An indoor research robot needs a top surface for its computer, camera and power supply. Positions are from the middle of the drive axle: x left, y rearward, in mm.

1. It rests on two rails, 30 wide, centred at x ±95, from y -422 to 78. M6 screws go into them at y -396, -63 and 20.
2. The computer stands on M3 threaded pillars at (-78, -133), (-78, 25), (77, 25) and (54, -133). The computer goes on after the deck is screwed down.
3. Camera stand: M4 from below at (0, -352) and (0, -306). Its foot: M3 from below at (±21.5, -358).
4. Two 16 mm panel buttons at (32, 54) and (-28, 54), the larger with a 30 mm head.
5. A 132 x 74 battery pack and a 74 x 54 converter lie side by side.
6. Extra instruments: 50 N. Ten decks a year.

Everything here sits on one plane, so a laser-cut sheet does the job. I use 5052-H32, powder coated, 520 x 260 mm. The length covers the rails with 10 mm over at each end and leaves room for the buttons behind the computer. The width takes pack and converter side by side with space for leads.

Between the rails the sheet spans 160 mm. With 50 N in the middle of a 100 mm wide strip the bending moment is 2 N m, which gives 13 MPa at 3 mm thickness and about 0.3 mm of sag.

The pillars settle the thickness. Three of them stand 2 to 3 mm from a rail's edge, where a nut has no room, so the M3 threads go into the sheet itself: 3 mm gives six turns, 2 mm only four. Those four holes are drilled and tapped after cutting. The rails and camera get clearance holes, and the buttons 16.2 mm ones.

The corners have a 35 mm radius.

The model, in FreeCAD:

```python
"""Upper deck."""

import FreeCAD as App
import Part
from FreeCAD import Vector

SIDES = (-1, 1)  # right, left
CLEAR = {3: 3.4, 4: 4.5, 5: 5.5, 6: 6.6, 8: 9}  # clearance holes by thread
UPPER_W, UPPER_L, UPPER_T, UPPER_R, UPPER_Y = 260, 520, 3, 35, -172
DECK_SCREW_Y = (-396, -63, 20)
STOP_AT = (32, 54)
START_AT = (-28, 54)
BUTTON_HOLE = 16.2
POST_X = 95
CARRIER_AT = (2, -54)
ITX_FIRST, ITX_ACROSS, ITX_LONG, ITX_SHORT = -80, 157.48, 154.94, 132.08  # mini-ITX hole pitches
CARRIER_HOLES = [(ITX_FIRST + x, s * ITX_ACROSS / 2) for x, s in ((0, -1), (0, 1), (ITX_LONG, 1), (ITX_SHORT, -1))]
STAND_Y = -372
STAND_SCREW_Y = (20, 66)
FOOT_SCREWS, FOOT_SCREW_Y = 43, 14
DECK_SCREWS = [(s * POST_X, y) for s in SIDES for y in DECK_SCREW_Y]
PILLARS = [(CARRIER_AT[0] + x, CARRIER_AT[1] + y) for x, y in CARRIER_HOLES]
STAND_SCREWS = [(0, STAND_Y + y) for y in STAND_SCREW_Y]
FOOT_BOLTS = [(s * FOOT_SCREWS / 2, STAND_Y + FOOT_SCREW_Y) for s in SIDES]


def holes(points, radius):
    return [Part.makeCylinder(radius, UPPER_T + 2, Vector(x, y, -1)) for x, y in points]


deck = Part.makeBox(UPPER_W, UPPER_L, UPPER_T, Vector(-UPPER_W / 2, UPPER_Y - UPPER_L / 2, 0))
deck = deck.makeFillet(UPPER_R, [e for e in deck.Edges if e.BoundBox.ZLength > UPPER_T / 2])
deck = deck.cut(
    holes(DECK_SCREWS, CLEAR[6] / 2)
    + holes(STAND_SCREWS, CLEAR[4] / 2)
    + holes(FOOT_BOLTS, CLEAR[3] / 2)
    + holes(PILLARS, 3 / 2)  # M3, on the mini-ITX pattern
    + holes((STOP_AT, START_AT), BUTTON_HOLE / 2)  # IEC 60947-5-1, 16 mm buttons
)

result = deck
Part.show(result)
```
